Design the frame between a 10 inch touch screen and the 3 mm front of its console, which people press with gloved hands. The screen's front is 258 x 180 mm and its rear body 224 x 146 mm, and it has four M4 threads, 7 mm deep, at 242 x 164 mm; M4 x 12 screws come from behind through the console front, which has matching holes and a 226 x 148 mm window. From the screen's middle, the front's edges lie 183 mm to each side and 156 mm up, push buttons begin 154 mm below, and 150 consoles are built a year.

The screen is held only by screws from behind, so this part is clamped between it and the console front and needs no fastening of its own.

Thickness follows from the screws. With 4 mm here and 3 mm of console front, an M4 x 12 screw has 5 mm left for a thread that is 7 mm deep. Without the frame it would have 9 mm and would bottom before it clamped.

The window is 226 x 148 mm, like the console's, and clears the screen's body by 1 mm a side. The outside is 322 x 252 mm with 12 mm corners. It shows 32 mm beside the screen and 36 mm above and below, and ends 28 mm above the buttons.

It is laser-cut from S235 sheet and powder-coated. Window, holes and outline come from one cut, so they stay true to each other.

CAD program (FreeCAD, mm):

```python
"""Console bezel. x to the right, y up, z toward the operator; the origin lies on the console front, 30 below the screen's middle."""

import FreeCAD as App
import Part
from FreeCAD import Vector

CLEAR = {3: 3.4, 4: 4.5, 5: 5.5, 6: 6.6, 8: 9, 10: 11, 12: 13.5, 16: 17.5, 20: 22}
STRIP_T = 4
SCREEN_V = 30
SCREEN_PITCH = (242, 164)
SIDES = (1, -1)  # the two signs, along either axis


def oblong(w, h, depth, r, at=(0, 0)):
    box = Part.makeBox(w, h, depth, Vector(at[0] - w / 2, at[1] - h / 2, 0))
    return box.makeFillet(r, [e for e in box.Edges if e.BoundBox.ZLength > depth / 2])


def grid(pitch_u, pitch_v, at=(0, 0)):
    """The corners of a rectangular pattern; a pitch of 0 gives a pair."""
    return sorted({(at[0] + a * pitch_u / 2, at[1] + b * pitch_v / 2) for a in SIDES for b in SIDES})


def holes(d, points, depth):
    return [Part.makeCylinder(d / 2, depth, Vector(u, v, 0)) for u, v in points]


SCREEN_WINDOW = oblong(226, 148, STRIP_T, 4, (0, SCREEN_V))

p = oblong(322, 252, STRIP_T, 12, (0, SCREEN_V))
p = p.cut(SCREEN_WINDOW)
p = p.cut(holes(CLEAR[4], grid(*SCREEN_PITCH, (0, SCREEN_V)), STRIP_T))

result = p
Part.show(result)
```
